Each of a stereo microscope's two objectives needs a mount that can be slid 1.75 mm up or down to set focus, and shifted sideways a little to line up the two images. The lens is 16 mm across and 3 mm thick at its edge; its lower face bulges by 1.7 mm. With the lens's flat upper face as datum, three M2.5 set screws press from around an 18 mm bore at 10.7 mm below it, and a moving lens carrier comes down to 2.8 mm above it. An opening of 14 mm must stay clear for the light. Stray reflections spoil the image. With two in each instrument, 4,000 are needed a year.

The mount has to slide, shift and stay dark, in the small space between a 16 mm lens and an 18 mm bore. I turn it from brass, which can be cut thin and slides well, and blacken it against reflections.

The outside is 17.7 mm, which leaves 0.15 mm all round for centring. Around the lens the wall is then only 0.85 mm. The set screws must not press there, so the cell reaches 13.2 mm down, where the bore narrows to 14 mm and the wall is 1.85 mm. The screws' axes stay on this wall at both ends of the adjustment.

The lens drops in from above and is cemented. Its curved face rests on the edge of the 14 mm opening, 3.4 mm below the datum. The rim stands 1 mm above the lens. Slid fully up it reaches 1 + 1.75 = 2.75 mm, just under the carrier.

The part in CadQuery (millimetres):

```python
"""Objective cell."""

import cadquery as cq

OBJECTIVE_D = 16
OBJECTIVE_AT = 123.7
CELL_R = 9
CELL_GAP = 0.15
CENTRING_AT = 113

r, outside, foot, seat = OBJECTIVE_D / 2, CELL_R - CELL_GAP, CENTRING_AT - 2.5 - OBJECTIVE_AT, -3.4
cell = (
    cq.Workplane("XZ")
    .polyline([(r - 1, foot), (outside, foot), (outside, 1), (r, 1), (r, seat), (r - 1, seat)])
    .close()
    .revolve(360, (0, 0), (0, 1))
)

result = cell
```
